- Holds a battery pack against the underside of a flat steel lid, inside a closed electrical box.
- The pack is 56 mm long, 36 wide and 20 high, and weighs 70 g. Across its free face run two ribs, 1.5 mm high and 16.2 mm apart, parallel to its length and either side of its centre line.
- Its leads leave the free face near both ends, 14 mm off the centre line.
- The lid is 4 mm thick and has two M3 threads right through it, on that centre line, 42 mm either side of the pack's middle.
- Along the same line the box leaves 53 mm either side of the middle.
- The lid stands still; the pack must not drop or rattle when the lid is lifted off.
- Dry, indoors. 1,500 a year.

The pack hangs, but it weighs only 0.7 N, so stiffness and fit matter more than strength. A hat-shaped strip of 1 mm mild steel does it: laser-cut with both holes, bent four times and zinc-plated.

The strip is 16 mm wide, so it drops between the ribs, which stop the pack from sliding sideways. It also leaves the leads free, as they pass 14 mm off centre.

Inside, the hat is 58 mm long, 1 mm more than the pack at each end, so bending errors don't matter there. A height of the pack's own 20 mm leaves no squeeze: the feet meet the lid just as the hat meets the pack, so a pack a few tenths thin, or a hat as much too deep, rattles. So the hat is 21 mm high inside, and a 2 mm strip of soft, self-adhesive foam goes between pack and lid, where it is squeezed to 1 mm. It takes up those few tenths, and keeps the pack pressed into the hat, so that the steel stays between the pack's ribs.

The feet reach 50 mm from the middle, inside the 53 that are free, and have 3.4 mm holes for the M3 screws. Inner bend radii are 1 mm, equal to the sheet.

CAD program (FreeCAD, mm):

```python
"""Battery strap, drawn upside down: its feet lie on z = 0, the lid's underside, and z points away from the lid. The pack's middle is at x = y = 0."""

import math
import FreeCAD as App
import Part
from FreeCAD import Vector

CLEAR = {3: 3.4, 4: 4.5, 5: 5.5, 6: 6.6, 8: 9, 10: 11, 12: 13.5, 16: 18}
STRAP_SCREWS = [(-42, 0), (42, 0)]


def wire(level, outline):
    """A closed wire on the plane y = level through square corners (x, z, radius)."""
    corners = [Vector(x, level, z) for x, z, _ in outline]
    edges, ends = [], []
    for k, here in enumerate(corners):
        radius = outline[k][2]
        back = (corners[k - 1] - here).normalize()
        ahead = (corners[(k + 1) % len(corners)] - here).normalize()
        start, end = here + back * radius, here + ahead * radius
        if ends:
            edges.append(Part.LineSegment(ends[-1], start).toShape())
        if radius:
            crest = here + (back + ahead) * (radius - radius / math.sqrt(2))
            edges.append(Part.Arc(start, crest, end).toShape())
        ends += [start, end]
    edges.append(Part.LineSegment(ends[-1], ends[0]).toShape())
    return Part.Wire(edges)


BATTERY, STRAP, STRAP_BEND = (56, 36, 20), 1, 1
FOAM = 1  # a 2 mm strip of soft foam between pack and lid, as squeezed
STRAP_SPAN, STRAP_END, STRAP_HALF = BATTERY[0] / 2 + 1, 50, 8


def make_battery_strap():
    a, h, t, r = STRAP_SPAN, BATTERY[2] + FOAM, STRAP, STRAP_BEND
    half = [(a, h, r), (a, 0, r + t), (STRAP_END, 0, 0), (STRAP_END, t, 0), (a + t, t, r), (a + t, h + t, r + t)]
    outline = half + [(-x, z, bend) for x, z, bend in half[::-1]]
    strap = Part.Face(wire(-STRAP_HALF, outline)).extrude(Vector(0, 2 * STRAP_HALF, 0))
    holes = [Part.makeCylinder(CLEAR[3] / 2, t + 2, Vector(x, y, -1)) for x, y in STRAP_SCREWS]
    return strap.cut(holes)


result = make_battery_strap()
Part.show(result)
```
